Two torsion coils sit on one 4.95 mm stainless pin, either side of a flat arm that must stay in the middle. A sleeve inside each coil carries it and fills the space beside the arm. Along the pin, from the arm's face to the supporting ear, there is 34.7 mm at the tightest point. The coil's inside diameter is 11 mm, and shrinks to 10.8 mm when the spring is fully wound. Coil and arm turn by 40 degrees at each opening, always under water at 1 to 43 °C, with no lubricant. The coil's side load is about 110 to 200 N. With two in each valve, 6,000 are needed a year.

Metal coils rubbing on a metal pin in plain water would wear, so the sleeve is acetal, which slides dry and swells little. At 6,000 a year a plain tube turned from 10 mm rod needs no mould.

The outside is 9.5 mm. That leaves 1.3 mm on diameter when the coil is fully wound, so the coil cannot grip the sleeve and lose torque. The bore is 5.2 mm, 0.25 mm over the pin, which allows for some swelling. The wall between them is 2.15 mm.

The length is 34.5 mm. This leaves about 0.2 mm beside each sleeve: enough to turn freely, and little enough to hold the arm near the middle. All four edges have a 0.3 mm chamfer, so that the pin and the coil slide on without catching.

The model, in FreeCAD:

```python
"""Sleeve."""

import FreeCAD as App
import Part
from FreeCAD import Vector

BREAK = 0.3
SLEEVE_BORE = 5.2
SLEEVE_D, SLEEVE_L = 9.5, 34.5

half = Part.makeCylinder(SLEEVE_D / 2, SLEEVE_L / 2).cut(
    Part.makeCylinder(SLEEVE_BORE / 2, SLEEVE_L / 2)
)
end_edges = [e for e in half.Edges if e.BoundBox.ZMin > SLEEVE_L / 2 - 0.01]
half = half.makeChamfer(BREAK, end_edges)

result = half.fuse(half.mirror(Vector(0, 0, 0), Vector(0, 0, 1)))
Part.show(result)
```
